Rear bearing housing and terminal room of a servo motor, 20,000 a year. Datum: shaft axis, stack face z = 0, rearward negative; angles from the connector's side; mm.

- Stack: four M4 ties at (31.8, -14.6), every quarter turn, enter 10. Spring pins, 4 across, at (-17, 31.2) and (16, -31.6) enter 6.5.
- Bearing 32 × 10, rear face at -21.5, slides; a 3.5 high spring behind it pushes with 120 N. Radial load 74 N.
- Winding end 59 across, 8.5 high; four leads loop behind it.
- Encoder module: face at -40, pilot 61.97 × 4.5 with O-ring; four M4 at radius 38.5, at 52.5, 127.5, 232.5 and 307.5 degrees, enter 6.5; 4 mm locating pin at radius 23.3, 225 degrees.
- A 16 wide coupling turns on the axis.
- Power connector: 25.7 square, centred at -18, four M3 at ±9.9.
- Earth screw M4; sensor plug for a 5 mm hole at radius 24, 285 degrees.
- IP64; sides within 40 of the axis.

The bearing must run true to the stack. So I die-cast the shield in A380 and machine stack face, pin holes and bearing seat in one set-up.

A hub 39 mm across stands inside a 60 mm room. It leaves a ring for the leads, 10 mm wide at the hub's mouth and 9 mm at the floor, and a 3.5 mm wall round the 32 H7 seat. The seat runs from -11 to -25 mm, which holds bearing and spring. Behind it a 3.5 mm web takes the spring's push and parts the lead room from the coupling, whose front hub turns in a 23 mm passage.

The module's screws lie 38.5 mm out, further than the stack's hollowed corners reach. The hollows therefore end at -21.5 mm, and the corners behind them are full, with cored pockets beside each screw boss.

The connector sits on a pad milled flat 36.6 mm from the axis, with a 12 mm hole for the leads. The earth boss has a milled seat, which is left unpainted for contact.

CAD program (build123d, mm):

```python
"""Rear shield."""

from functools import cache
from math import cos, radians, sin, sqrt, tan
from build123d import *

SHIELD_L = 19
RING_L = 22
REAR_L = 40
SHEET = 0.5
END_SHEET = 1
STATOR_SHEETS = 100
STACK_L = SHEET * STATOR_SHEETS + 2 * END_SHEET
Z_RING = -SHIELD_L
Z_STACK = Z_RING - RING_L
Z_REAR = Z_STACK - STACK_L
HALF, RIB, HOLLOW_R, RIB_EDGE_R = 36, 21, 11.5, 1.5
STACK_INSET = 0.1
STOCK = 0.4  # on the machined faces of the die castings
DRAFT, NECK_DRAFT, CORE_DRAFT, PIN_DRAFT, CAST_R, FLOOR_R = 1.5, 2, 3, 2.5, 1, 0.5
TIE = (31.8, -14.6)
POCKET_DEPTH = 9
MODULE_R = 38.5
MODULE_ANGLES = (52.5, 127.5, 232.5, 307.5)
MODULE_SEAT = -5.5
DOWELS = ((-17, 31.2), (16, -31.6))
DOWEL_D = 4
DOWEL_DEPTH = 7.5
PIN_R = 23.3
PIN_ANGLE = 225
PIN_PRESS = 0.02
PIN_BOSS_D = 7.5
PIN_BOSS_Z = -34.8
TIE_L = 75
MODULE_SCREW_L = 12
SHORT_SCREW_L = 8
PITCH = {3: 0.5, 4: 0.7, 5: 0.8}
DRILL_POINT = 140
MODULE_PILOT_D = 62
PILOT_L = 4.5
LEAD_IN = 0.5
REAR_BEARING = (12, 32, 10)
Z_REAR_BEARING = -114.5
WAVE_GAP = 3.5
BEVEL = 0.6
COIL_ROOM_D = 60
REAR_PARTING, REAR_HOLLOW_END, REAR_SWELL, REAR_DRAFT, REAR_BEVEL, REAR_CORNER = -35, -21.5, 0.3, 0.9, 0.9, 32.1
HOLLOW_BLEND_R = 2
REAR_HUB_D, REAR_HUB_Z, REAR_WEB, REAR_PASSAGE_D, REAR_RIB_T = 39, -11, 3.5, 23, 2.5
BAY_R, BAY_SIZE, BAY_SLOTS, BAY_SLOT_W = 29.5, (5, 21), (((24.5, -16), (26.8, -17.6)), ((23.8, 16), (25.6, 17.3))), 3.2
REAR_RIB_L, REAR_RIB_Z, BAY_WEB = 12.5, -16, 2.5  # the web parts the bays from the corners' pockets, which lie outside the seal
REAR_FLOOR = Z_REAR_BEARING - WAVE_GAP - Z_REAR
BAY_FLOOR = REAR_FLOOR + 2
EARTH_R, EARTH_ANGLE, EARTH_BOSS_D, EARTH_SEAT_D, EARTH_SEAT = 26, 90, 8.5, 10, -21  # the lug's seat is milled and stays bare
WAY_R, WAY_D, SENSOR_ANGLE = 24, 5, 285  # the Pt1000 sensor's plug in the web and its socket in the encoder module
POWER_Z, POWER_SEAT, POWER_FLANGE, POWER_SCREW = -111, 36.6, (25.7, 25.7, 3), (9.9, 9.9)  # M23 panel flange: 25.7 square, four M3 on 19.8
SIGNAL_FLANGE = (31, 22, 5)
POWER_PAD, SIGNAL_PAD = ((w + 1, h + 1) for w, h, _ in (POWER_FLANGE, SIGNAL_FLANGE))
SOCKET_HOLE = 12
SOCKET_FLANGE_T = 3.4
EDGE = 0.3
UP = (Align.CENTER, Align.CENTER, Align.MIN)
DOWN = (Align.CENTER, Align.CENTER, Align.MAX)


def slope(angle):
    return tan(radians(angle))


def polar(r, angle):
    return r * cos(radians(angle)), r * sin(radians(angle))


def turned(point, angle):
    c, s = polar(1, angle)
    return point[0] * c - point[1] * s, point[0] * s + point[1] * c


def pinwheel(point):
    return [turned(point, 90 * k) for k in range(4)]


def circle_of(r, angles):
    return [polar(r, a) for a in angles]


def seat_plane(x, z):
    """A socket's seat: its z points outward, its x across the motor."""
    return Plane(origin=(x, 0, z), x_dir=(0, 1, 0), z_dir=(1, 0, 0))


def tap_depths(d, grip):
    """Thread and drilled depth for a screw that enters by grip."""
    thread = round(grip + 1.5 * PITCH[d] + 0.05, 1)
    return thread, round(thread + 2 * PITCH[d], 1)


POWER_SCREWS = pinwheel(POWER_SCREW)
EARTH_PLACE, PIN_PLACE, WAY_PLACE = polar(EARTH_R, EARTH_ANGLE), polar(PIN_R, PIN_ANGLE), polar(WAY_R, SENSOR_ANGLE)
TIE_GRIP = TIE_L - (RING_L - POCKET_DEPTH) - STACK_L
MODULE_GRIP = MODULE_SCREW_L + MODULE_SEAT
SOCKET_GRIP = SHORT_SCREW_L - SOCKET_FLANGE_T


def ribbed(inset=0.0):
    """The body's section: four flats between hollowed corners."""
    half, centre = HALF - inset, RIB + HOLLOW_R
    with BuildSketch() as section:
        Rectangle(2 * half, 2 * half)
        with GridLocations(2 * (centre + HALF), 2 * (centre + HALF), 2, 2):
            RectangleRounded(2 * (HALF + HOLLOW_R + inset), 2 * (HALF + HOLLOW_R + inset), HOLLOW_R + inset, mode=Mode.SUBTRACT)
        fillet([v for v in section.vertices() if max(abs(v.X), abs(v.Y)) > half - 0.01], RIB_EDGE_R - inset)
    return section.sketch


def cushion_sizes(half, flat, corner, inset):
    """How far a cushion's sides lie from the axis, the radius of their curves, and x and y of its corner."""
    r = ((corner - flat) ** 2 + (half - corner) ** 2) / (2 * (half - corner))
    cx, cy = half - r, flat
    return half - inset, r - inset, (cx + cy + sqrt(2 * (r - inset) ** 2 - (cx - cy) ** 2)) / 2


def cushion(half, flat, corner, inset=0.0):
    """A square whose sides curve in to a blunt point at each corner."""
    side, bow, tip = cushion_sizes(half, flat, corner, inset)
    with BuildSketch() as section:
        with BuildLine():
            for a in range(0, 360, 90):
                RadiusArc(turned((tip, -tip), a), turned((side, -flat), a), -bow)
                Line(turned((side, -flat), a), turned((side, flat), a))
                RadiusArc(turned((side, flat), a), turned((tip, tip), a), -bow)
        make_face()
    return section.sketch


def drafted(section, *levels):
    """A solid through section(inset) at each (z, inset), straight from one to the next."""
    return Solid.make_loft([section(inset).wire().moved(Pos(0, 0, z)) for z, inset in levels], ruled=True)


def tapered(sketch, z_small, z_large, angle):
    """The sketch at z_small, rounded there, and growing by the draft angle toward z_large."""
    grow, solids = abs(z_large - z_small) * slope(angle), []
    for wire in (face.outer_wire() for face in sketch.faces()):
        solid = Solid.make_loft([wire.moved(Pos(0, 0, z_small)), wire.offset_2d(grow, Kind.INTERSECTION).moved(Pos(0, 0, z_large))], ruled=True)
        solids.append(solid.fillet(FLOOR_R, solid.edges().filter_by_position(Axis.Z, z_small - 0.01, z_small + 0.01)))
    return solids


def spun(points):
    """A solid of revolution through (r, z) or (r, z, corner radius)."""
    with BuildPart() as body:
        with BuildSketch(Plane.XZ) as half:
            Polygon(*[p[:2] for p in points], align=None)
            for p in points:
                if len(p) > 2:
                    fillet(half.vertices().sort_by_distance((p[0], p[1], 0))[0], p[2])
        revolve(axis=Axis.Z)
    return body.part


def blind(d, depth, drill=None, drilled=None):
    """A hole down from z = 0 that ends in the drill's point."""
    drill, drilled = drill or d, drilled or depth
    step = [(d / 2, -depth), (drill / 2, -depth)] if drill < d else []
    return spun([(0, 0), (d / 2, 0), *step, (drill / 2, -drilled), (0, -drilled - drill / 2 / slope(DRILL_POINT / 2))])


def tapped(d, grip):
    thread, drilled = tap_depths(d, grip)
    return blind(d, thread, d - PITCH[d], drilled)


def core_pin(d, depth):
    """A cored lead down from z = 0, d across at its mouth."""
    return spun([(0, 0), (d / 2, 0), (d / 2 - depth * slope(PIN_DRAFT), -depth, 0.6), (0, -depth)])


def corner_cores(boss, start=8):
    """Pockets on both sides of each module screw's boss, which keep the corners' walls even."""
    (x, y), edge = polar(MODULE_R, MODULE_ANGLES[0]), HALF - 2.9
    with BuildSketch() as cores:
        Polygon((18, start), (edge, start), (edge, 20), (edge - 1.2, y - boss), (18, y - boss), align=None)
        Polygon((8, 20), (x - boss, 20), (x - boss, edge), (8, edge), align=None)
        Circle(MODULE_PILOT_D / 2 + 1.7, mode=Mode.SUBTRACT)
        fillet(cores.vertices(), 0.55)
        mirror(about=Plane.XZ)
        mirror(about=Plane.YZ)
    return cores.sketch


def dowel_hole(d=DOWEL_D):
    """Reamed, with a lead-in."""
    with BuildPart() as hole:
        add(blind(d, DOWEL_DEPTH, DOWEL_D - 0.2, DOWEL_DEPTH + 0.7))
        Cone(0, d / 2 + EDGE, d / 2 + EDGE, align=DOWN)
    return hole.part


def holes(tool, places, z, up=1):
    """Sinks the tool at each place into a face at z that looks up (1) or down (-1)."""
    with Locations(*[Location((x, y, z), (0 if up > 0 else 180, 0, 0)) for x, y in places]):
        add(tool, mode=Mode.SUBTRACT)


def pilot_bore(d, z, way, depth=PILOT_L + 0.5):
    """The bore for a pilot, from its mouth at z."""
    return spun([(0, z), (d / 2 + LEAD_IN, z), (d / 2, z + way * LEAD_IN), (d / 2, z + way * depth), (0, z + way * depth)])


def socket_pad(seat, width, z_parting, z_end):
    """The raised seat of a socket, from the parting line on."""
    with BuildPart() as pad:
        for z, grow in ((z_parting, abs(z_end - z_parting) * slope(DRAFT)), (z_end, 0)):
            with BuildSketch(Plane.XY.offset(z)):
                with Locations((seat + STOCK - 6, 0)):
                    RectangleRounded(12 + 2 * grow, width + 2 * grow, CAST_R + grow)
        loft(ruled=True)
    return pad.part


def socket_seat(seat, z, screws):
    """Mills the pad flat, opens the wall and taps for the socket's screws."""
    with Locations(seat_plane(seat, z).location):
        Box(80, 80, 3, align=UP, mode=Mode.SUBTRACT)
        Cylinder(SOCKET_HOLE / 2, 11, align=DOWN, mode=Mode.SUBTRACT)
        with Locations(*screws):
            add(tapped(3, SOCKET_GRIP), mode=Mode.SUBTRACT)


def wall_bays():
    """Bays in the inner wall, between and beside the bosses of the ties and dowels."""
    with BuildSketch() as bays:
        with PolarLocations(0, 3, 90, 270):  # none behind the socket's screws
            with Locations((BAY_R, 0.2)):
                RectangleRounded(*BAY_SIZE, 1.5)
        with PolarLocations(0, 4):
            for middle, end in BAY_SLOTS:
                SlotCenterPoint(middle, end, BAY_SLOT_W)
    return bays.sketch


def hollow_ends(z):
    """The four corner hollows where they end in a blend."""
    side = 2 * (HALF + HOLLOW_R)
    with BuildPart() as ends:
        with BuildSketch(Plane.XY.offset(z)):
            with GridLocations(side + 2 * RIB, side + 2 * RIB, 2, 2):
                RectangleRounded(side, side, HOLLOW_R)
            offset(amount=STACK_INSET)
        extrude(amount=2 * HOLLOW_BLEND_R)
        fillet(ends.edges().group_by(Axis.Z)[0], HOLLOW_BLEND_R)
    return ends.part


@cache
def cast_rear_shield():
    back, room, hub, seat = -REAR_L - STOCK, COIL_ROOM_D / 2, REAR_HUB_D / 2, REAR_BEARING[1] / 2 - STOCK
    inset = lambda z: (z - REAR_PARTING) * slope(REAR_DRAFT) - REAR_SWELL
    web_back, bore, knee = REAR_FLOOR - REAR_WEB, MODULE_PILOT_D / 2 - STOCK, REAR_HOLLOW_END - BEVEL
    with BuildPart() as shield:
        add(drafted(lambda i: cushion(HALF, RIB, REAR_CORNER - REAR_SWELL, i), (back, REAR_BEVEL - REAR_SWELL), (REAR_PARTING, -REAR_SWELL), (knee, inset(knee)),
                    (REAR_HOLLOW_END + HOLLOW_BLEND_R, inset(knee) + HOLLOW_BLEND_R)))
        add(hollow_ends(REAR_HOLLOW_END), mode=Mode.SUBTRACT)
        add(drafted(ribbed, (knee, inset(knee)), (-BEVEL, inset(-BEVEL)), (STOCK, inset(-BEVEL) + BEVEL)))
        add(socket_pad(POWER_SEAT, POWER_PAD[0], REAR_PARTING, POWER_Z - Z_REAR + POWER_PAD[1] / 2))
        # Lead room round the bearing hub, bearing seat and coupling room
        add(spun([(0, STOCK), (room, STOCK), (room - 0.9, REAR_FLOOR, 1.5), (hub + 0.6, REAR_FLOOR, CAST_R), (hub, REAR_HUB_Z, 0.8), (seat + 0.15, REAR_HUB_Z),
                  (seat - 0.45, REAR_FLOOR + STOCK, 0.8), (REAR_PASSAGE_D / 2, REAR_FLOOR + STOCK), (REAR_PASSAGE_D / 2 + 0.3, web_back),
                  (bore - 0.5, web_back, 1.5), (bore + 0.1, back), (0, back)]), mode=Mode.SUBTRACT)
        add(tapered(wall_bays(), BAY_FLOOR, STOCK, DRAFT), mode=Mode.SUBTRACT)
        with BuildSketch(mode=Mode.PRIVATE) as ribs:
            with PolarLocations((room + hub) / 2, 4, 45):
                Rectangle(REAR_RIB_L, REAR_RIB_T)
        add(tapered(ribs.sketch, REAR_RIB_Z, REAR_FLOOR - 1, CORE_DRAFT))
        for place, d, z_top, z_root in ((EARTH_PLACE, EARTH_BOSS_D, EARTH_SEAT + STOCK, REAR_FLOOR - 1), (PIN_PLACE, PIN_BOSS_D, PIN_BOSS_Z, web_back + 1)):
            with BuildSketch(mode=Mode.PRIVATE) as boss:
                with Locations(place):
                    Circle(d / 2)
            add(tapered(boss.sketch, z_top, z_root, CORE_DRAFT))
        add(tapered(corner_cores(4.6, POWER_SCREW[1] + 3.4), BAY_FLOOR - BAY_WEB, back, NECK_DRAFT), mode=Mode.SUBTRACT)
        holes(core_pin(3, 5), [EARTH_PLACE], EARTH_SEAT + STOCK)
        holes(core_pin(3.2, 7), [PIN_PLACE], PIN_BOSS_Z, -1)
        holes(core_pin(3.2, 8), pinwheel(TIE), STOCK)
        holes(core_pin(3.2, 8), circle_of(MODULE_R, MODULE_ANGLES), back, -1)
    return shield.part


seat = REAR_BEARING[1] / 2
with BuildPart() as shield:
    add(cast_rear_shield())
    split(bisect_by=Plane.XY, keep=Keep.BOTTOM)
    split(bisect_by=Plane.XY.offset(-REAR_L), keep=Keep.TOP)
    add(pilot_bore(2 * seat, REAR_HUB_Z, -1, REAR_HUB_Z - REAR_FLOOR), mode=Mode.SUBTRACT)
    add(pilot_bore(MODULE_PILOT_D, -REAR_L, 1), mode=Mode.SUBTRACT)
    holes(tapped(4, TIE_GRIP), pinwheel(TIE), 0)
    holes(dowel_hole(), DOWELS, 0)
    holes(tapped(4, MODULE_GRIP), circle_of(MODULE_R, MODULE_ANGLES), -REAR_L, -1)
    holes(dowel_hole(DOWEL_D - PIN_PRESS), [PIN_PLACE], PIN_BOSS_Z, -1)
    with Locations((*EARTH_PLACE, EARTH_SEAT)):
        Cylinder(EARTH_SEAT_D / 2, 2 * STOCK, align=UP, mode=Mode.SUBTRACT)
        Cylinder(2, EARTH_SEAT - REAR_FLOOR + REAR_WEB, align=DOWN, mode=Mode.SUBTRACT)  # M4
    with Locations((*WAY_PLACE, REAR_FLOOR)):
        Cylinder(WAY_D / 2, REAR_WEB, align=DOWN, mode=Mode.SUBTRACT)
    socket_seat(POWER_SEAT, POWER_Z - Z_REAR, POWER_SCREWS)

result = shield.part
```
